The right-hand phase of a bus plug needs a conductor from busway stab to fixed contact, for 600 A and 45 kA peak, 600 a year. Centred 105 mm above the switch shaft and measured back from it, the conductor passes a 50.6 x 6.6 mm slot in a moulded base at 46 to 56 mm, meets a clip at 80, shifts 65 toward the middle pole, passes a 7 mm wide slot in a brace at 160 to 172, carries stab fingers at 196 and stops before the busbar tab at 266; clip and fingers each have two 6.2 mm holes 26 apart. Two blades, 32 mm wide and 128 long from the shaft, grip its front, swing 26° toward the door, must part last at their tips and end 25 mm clear; in the brace the next phase is 35 mm away, with 51 wanted over surfaces.

The link has to carry 600 A, step 65 mm sideways and let the blades go at their tips. It is laser cut from ETP copper and bent. A section of 50 x 6 mm gives 300 mm², or 2 A/mm²; across each pair of rivet holes 226 mm² is left, or 2.7 A/mm² over a short length.

Two bends of about 60°, with 7.5 mm inside radius, make the step between base and brace, clear of the holes.

The front edge slants 26°, parallel to the open blades. Its lower end lets go first and its upper end last, and the open gap is 30 mm. Both faces are ground back 2 mm over 5.5 mm, so an edge 2 mm thick enters between the closing blades.

In the brace only 28 mm of surface lies between slots, so epoxy covers the strap from clip to fingers; that coat needs a test. The bare ends are silvered.

The part in CadQuery (millimetres):

```python
"""Right strap. Y counts back from the switch shaft; Z counts from the strap's mid-height, 105 mm above the shaft."""

from math import atan2, radians, tan

import cadquery as cq

ROTOR_SWING = 26
POLE_PITCH, STAB_PITCH = 100, 35
BAR_T = 6
BAR_H = 50
BAR_R = 7.5
TIP_Y = -12
STRAP_END = 264
DOG_LEG = (108, 146)
BEVEL = 2
BEVEL_ANGLE = 20
CLIP_RIVET_Y = 80
RIVET_PITCH = 26
FINGER_Y = 184
FINGER_RIVET_Y = 12

offset = STAB_PITCH - POLE_PITCH

lead, half = BEVEL / tan(radians(BEVEL_ANGLE)), BAR_T / 2

# Bent bar: sharp corners first, mitred by half the bend angle
miter = half * tan(atan2(-offset, DOG_LEG[1] - DOG_LEG[0]) / 2)
right = [(half, DOG_LEG[0] + miter), (offset + half, DOG_LEG[1] + miter)]
left = [(-half, DOG_LEG[0] - miter), (offset - half, DOG_LEG[1] - miter)]
strap = (
    cq.Workplane("XY")
    .polyline(
        [
            (half, TIP_Y),
            *right,
            (offset + half, STRAP_END),
            (offset - half, STRAP_END),
            *reversed(left),
            (-half, TIP_Y),
        ]
    )
    .close()
    .extrude(BAR_H / 2, both=True)
)

# Inside and outside radii of the two bends
for (x, y), radius in (
    (left[0], BAR_R),
    (right[1], BAR_R),
    (right[0], BAR_R + BAR_T),
    (left[1], BAR_R + BAR_T),
):
    strap = strap.edges(cq.selectors.NearestToPointSelector((x, y, 0))).fillet(radius)

# Slanted tip, bevelled on both sides
tip = (
    cq.Workplane("XY", origin=(0, TIP_Y, BAR_H / 2))
    .transformed(rotate=(ROTOR_SWING, 0, 0))
    .polyline(
        [
            (-half - BEVEL, -BAR_H),
            (half + BEVEL, -BAR_H),
            (half + BEVEL, 2 * lead),
            (half - BEVEL, 0),
            (BEVEL - half, 0),
            (-half - BEVEL, 2 * lead),
        ]
    )
    .close()
    .extrude(2 * BAR_H, both=True)
)
strap = strap.cut(tip)

# Rivet holes
for x, y in ((0, CLIP_RIVET_Y), (offset, FINGER_Y + FINGER_RIVET_Y)):
    rivets = (
        cq.Workplane("YZ", origin=(x, 0, 0))
        .pushPoints([(y, s * RIVET_PITCH / 2) for s in (1, -1)])
        .circle(6.2 / 2)
        .extrude(7, both=True)
    )
    strap = strap.cut(rivets)

result = strap
```
